A robot's deck, an aluminium plate 12 mm thick, is lifted by four eyes at its edges. Each eye is a 10 mm stainless rod bent to a U with legs 36 mm apart, and stands upright 11 mm outside the deck's edge. Design the piece that joins it to the deck from below. Two M8 screws come down through the deck, 32 mm apart and 17 mm inside the edge. The rim of a bucket lies 30 mm under the deck's underside, and nothing may touch it. The load lifted is about 130 kg, and two eyes may have to carry it all. It stays outdoors. We need 120 a year.

The piece is a block with four holes, so it is sawn from flat bar. It is 304, since the eye is welded to it and both stay bare in the rain.

It measures 60 × 50 × 25 mm and sits under the deck, reaching 22 mm past its edge. A pull on the eye therefore presses the block up against the plate, and the screws only stop it from tipping. With 640 N straight up on one eye, they share 640 × 11 / 17 = 410 N. A sling that leans inward by 30° also pulls 640 × tan 30° = 370 N sideways at the eye's crown, 52 mm above the deck's underside, and adds 370 × 52 / 17 = 1130 N. The screws then share 1540 N, or 770 N each: 21 MPa in an M8, which is little.

The two M8 threads are 20 mm deep. Blind core holes, three pitches deeper, would end only 1.25 mm above the underside, and a drill's point is 2 mm long, so it would break through. The core holes are therefore drilled right through, 25 mm, before tapping. The eye's legs go into 10.2 mm holes right through the block, so they can be plug-welded from below, clear of the sling. The 25 mm height leaves 5 mm above the rim.

The part in build123d (millimetres):

```python
"""Hoist block. x = 0 is midway between the eye's legs, y = 510 is the deck's edge, with y growing outward, and z = 0 is the deck's underside."""

from build123d import *

TAP_DRILL = {2.5: 2.05, 3: 2.5, 4: 3.3, 5: 4.2, 6: 5, 8: 6.8, 10: 8.5, 16: 14.5}
DOWN = (Align.CENTER, Align.CENTER, Align.MAX)


class EYE:
    """Sizes of the eye and its block."""

    y, rod, span = 521, 10, 36
    block, block_y = (60, 50, 25), 507
    screw_x, screw_y = 16, 493


def drill(places, d, depth, above=0):
    with Locations([p * Pos(0, 0, above) for p in places]):
        Cylinder(d / 2, depth + above, align=DOWN, mode=Mode.SUBTRACT)


def tap(places, d, depth, core):
    """A thread, with its core hole drilled to a depth of its own."""
    drill(places, d, depth)
    drill(places, TAP_DRILL[d], core)


with BuildPart() as part:
    with Locations((0, EYE.block_y)):
        Box(*EYE.block, align=DOWN)
    tap([Pos(s * EYE.screw_x, EYE.screw_y) for s in (1, -1)], 8, 20, EYE.block[2])  # right through, as the point of a blind hole's drill would break out
    drill([Pos(s * EYE.span / 2, EYE.y) for s in (1, -1)], EYE.rod + 0.2, EYE.block[2])

result = part.part
```
